Each drive wheel of our floor robot hangs on a swinging gear case. This piece closes the case's outer side and is one of the arm's two pivots. Datum: axle at x 0, motor and pivot axis at x 50.2, z outward from the case's floor.

- The case is a slot shape, 30 wide, with 1.8 walls and its rim at z 14.7.
- Pilot holes for 2.2 screws are at x 14 and 35, y ±12.7.
- Steel pins, 2.0 in diameter, end at z 16.5 at x 38.7, 27.2 and 15.2. The gears on them end at z 6.9, 10.3 and 14.4.
- The axle's gear ends at z 14.4; its gate mark stands up at radius 6.
- The pivot's saddle is 8.3 in diameter, from z 19 outward. The arm swings 30° in it, under about 20 N.

The end of the pin at x 15.2 pushes sideways with up to 50 N. Dust must stay out. One design must serve both sides: 120,000 a year.

Holding the pins' free ends is the main task, since a pin fixed only in the case would lean under load and spread the gears. Each end sits in a 2.08 blind seat. At the worst pin, 50 N on about 2 × 1.8 is 14 MPa, well within moulded PC-ABS.

The plate is 1.8 thick. Small caps outside close the seats, so no dust enters. Two posts reach in to 0.15 from the first two gears and keep them on their levels. The third needs none, since its gear ends 0.3 below the plate.

The pins centre the plate: they enter their seats before the lips reach the rim, and hold it to 0.04 a side before the four screws go in. The lips at both round ends stand inside the case's walls with 0.15 of play and lap the joint there against dust. Along the straight sides, from x 8 to 41, there is no lip, and the four screws press the plate flat on the rim. A groove 0.5 deep clears the output gear's gate mark.

The pivot is an 8.0 stub on an 11 mm shoulder. A hollow leaves the stub a 1.8 wall against sinking. The shoulder keeps 3.4 and may sink a little, which does no harm, since only the stub turns in the saddle. Everything is symmetrical about the line of shafts, so one mould serves both sides.

The part in OpenSCAD (millimetres):

```openscad
// Gear cover.

$fn = 96;
eps = 0.01;

THIN = 1.8;  // gear cases and ducts
DRAFT = 0.6;  // degrees
SIDES = [1, -1];  // either side of the line of shafts
SMALL_CLEAR = 2.5;
PIN_GUIDE = 2.08;
WHEEL_TRAIN = [[0.5, 11, 35], [0.5, 12, 34], [0.6, 11, 29], [0.8, 11, 27]];
WHEEL_LEVELS = [[2.1, 4.1], [4.6, 6.9], [7.4, 10.3], [10.5, 14.4]];
WHEEL_GATES = [4, 4, 4, 6];
GATE_GROOVE = [2.8, 0.5];  // width and depth of the groove in a wall that faces a gate

function total(steps, k = 0) = k < len(steps) ? steps[k] + total(steps, k + 1) : 0;

// How far each shaft of a train in line lies from its output shaft, the motor's first.
function centres(train) =
    let (steps = [for (w = train) w[0] * (w[1] + w[2]) / 2])
    [for (k = [0 : len(steps)]) total(steps, k)];

ARM_SHAFTS = centres(WHEEL_TRAIN);
ARM = ARM_SHAFTS[0];
ARM_Y = 120;
ARM_R = 15;
ARM_H = 14.7;
ARM_PIN = [0.5, 16];
ARM_SCREWS = [for (u = [14, 35], s = SIDES) [u, s * 12.7]];
STUB_R = 4;
WELL_Y = [98.3, 120.7, 139];

top = ARM_H + THIN;
pivot = [ARM, 0];
pins = [for (k = [1 : 3]) [ARM_SHAFTS[k], 0]];
shoulder = WELL_Y[2] - 0.4 - ARM_Y;

// A round pad or bore from z0 to z1, of radius r at z0; its wall closes in by the draft angle on the way.
// It starts early by sink, along the same cone.
module taper(r, z0, z1, angle = DRAFT, sink = eps) {
    h = abs(z1 - z0);
    down = z1 < z0 ? 1 : 0;
    translate([0, 0, z0])
        mirror([0, 0, down])
            translate([0, 0, -sink])
                cylinder(h = h + sink, r1 = r + sink * tan(angle), r2 = r - h * tan(angle));
}

// The vestige of a gear's gate runs free in it.
module gate_groove(r, face) {
    half = GATE_GROOVE[0] / 2;
    deep = GATE_GROOVE[1];
    slope = deep * tan(5);
    translate([0, 0, face])
        rotate_extrude()
            polygon([
                [r - half, -eps], [r + half, -eps], [r + half, 0],
                [r + half - slope, deep], [r - half + slope, deep], [r - half, 0]
            ]);
}

module arm_outline(by = 0) {
    hull()
        for (u = [0, ARM])
            translate([u, 0]) circle(ARM_R + by);
}

// lips inside the case's rim; the pins centre the cover
module lips() {
    translate([0, 0, ARM_H - 1.5])
        linear_extrude(1.5 + eps)
            difference() {
                arm_outline(-THIN - 0.15);
                arm_outline(-THIN - 1.3);
                translate([8, -20]) square([33, 40]);
            }
}

difference() {
    union() {
        translate([0, 0, ARM_H]) linear_extrude(THIN) arm_outline();
        lips();
        translate(pivot) {
            taper(STUB_R + 1.5, top, shoulder);
            taper(STUB_R, shoulder, shoulder + 3);
        }
        for (i = [0, 1])
            translate(pins[i]) taper(2.1, ARM_H, WHEEL_LEVELS[i + 1][1] + 0.15);
        for (at = pins)
            translate(at) taper(2.1, top, top + 1.2);
    }
    translate(pivot) taper(STUB_R - 1.8, shoulder + 3, top, 1);
    for (i = [0 : 2])
        translate(pins[i])
            taper(PIN_GUIDE / 2, ARM_PIN[0] + ARM_PIN[1] + 0.15, WHEEL_LEVELS[i + 1][1], -DRAFT, 0);
    for (at = ARM_SCREWS)
        translate([at[0], at[1], ARM_H - 2]) cylinder(h = THIN + 2 + eps, d = SMALL_CLEAR);
    gate_groove(WHEEL_GATES[3], ARM_H);
}
```
